On a folding two-blade propeller, a top plate must tie together the upper ends of two 8 mm pivot posts, 37 mm each side of the rotor's axis, while each 45 g blade pulls outward with about 1.2 kN at 3800 rpm. Its seating plane is level with the tops of the posts and of two pillars, 14 mm wide, from 19 to 25 mm off the axis; a 16 mm disc spring presses up round each post with 140 N, and an M4 screw rises through each post to 4.9 mm above the plane. The hub's four screws, with 5.5 mm heads at (±10.3, ±14.7) mm, must stay reachable from above with the plate in place, rain must not get into the threads, and 720 are wanted per year.

If the plate takes half of a blade's pull, its raised middle, centred 5 mm above the seating plane, sees 600 N × 5 mm / 53 mm³ + 600 N / 80 mm² = 64 MPa. That is low for 7075. I mill it from solid.

The ends are round, 24 mm across and 4 mm thick, and cover the disc springs. Over each post a boss 19 mm across adds another 4 mm. It holds 6 mm of M4 thread, more than the screw's 4.9 mm, and stays closed by 0.9 mm at the top, so that rain cannot enter.

Over the pillars the plate narrows to their 14 mm. The middle is 20 mm wide, which stops short of the hub's screw heads, whose inner edges lie 12 mm from the centre line, so a key reaches them from above. This middle rises by 3 mm as a bridge and is arched by 3 mm below. It keeps its 4 mm of thickness.

CAD program (build123d, mm):

```python
"""Hub yoke."""

from build123d import *

PITCH = {2.5: 0.45, 3: 0.5, 4: 0.7, 5: 0.8, 6: 1.0}
PIVOT_R = 37
HUB_W = 24
PILLAR = (19, 25, 14)
YOKE_T, YOKE_W, YOKE_WAIST, YOKE_BOSS = 4, 20, 14, (19, 4)
YOKE_RISE, YOKE_RAMP, YOKE_ARCH = 3, 2, (30, 3)  # the raised middle, its sloping ends, and the arch under it
YOKE_THREAD = (6, 7.1)  # depth of the pivot screw's thread under its closed cap, and of its hole
BASE = (Align.CENTER, Align.CENTER, Align.MIN)
CUT = Mode.SUBTRACT


def outline(points, plane=Plane.XY):
    """A sketch through (x, y) or (x, y, corner radius) points."""
    with BuildSketch(plane) as sketch:
        with BuildLine():
            Polyline([p[:2] for p in points], close=True)
        make_face()
        for x, y, radius in (p for p in points if len(p) == 3):
            fillet(sketch.vertices().sort_by_distance((x, y, 0))[0], radius)
    return sketch.sketch


with BuildPart() as p:
    with BuildSketch() as plan:
        Rectangle(2 * PILLAR[0], YOKE_W)
        Rectangle(2 * PIVOT_R, YOKE_WAIST)
        with GridLocations(2 * PIVOT_R, 0, 2, 1):
            Circle(HUB_W / 2)
        fillet([v for v in plan.vertices() if abs(abs(v.Y) - YOKE_WAIST / 2) < 0.01], 2.2)
    extrude(amount=YOKE_T)
    top = YOKE_T + YOKE_RISE
    bridge = [(PILLAR[0], YOKE_T), (PILLAR[0], top - YOKE_RAMP), (PILLAR[0] - YOKE_RAMP, top)]
    extrude(outline(bridge + [(-x, z) for x, z in reversed(bridge)], Plane.XZ), YOKE_W / 2, both=True)
    Box(YOKE_ARCH[0], YOKE_W, YOKE_ARCH[1], align=BASE, mode=CUT)
    with GridLocations(2 * PIVOT_R, 0, 2, 1):
        Cylinder(YOKE_BOSS[0] / 2, YOKE_T + YOKE_BOSS[1], align=BASE)
    chamfer(p.edges().group_by(Axis.Z)[-1], 1)
    with GridLocations(2 * PIVOT_R, 0, 2, 1):
        Cylinder(2, YOKE_THREAD[0], align=BASE, mode=CUT)
        Cylinder((4 - PITCH[4]) / 2, YOKE_THREAD[1], align=BASE, mode=CUT)

result = p.part
```
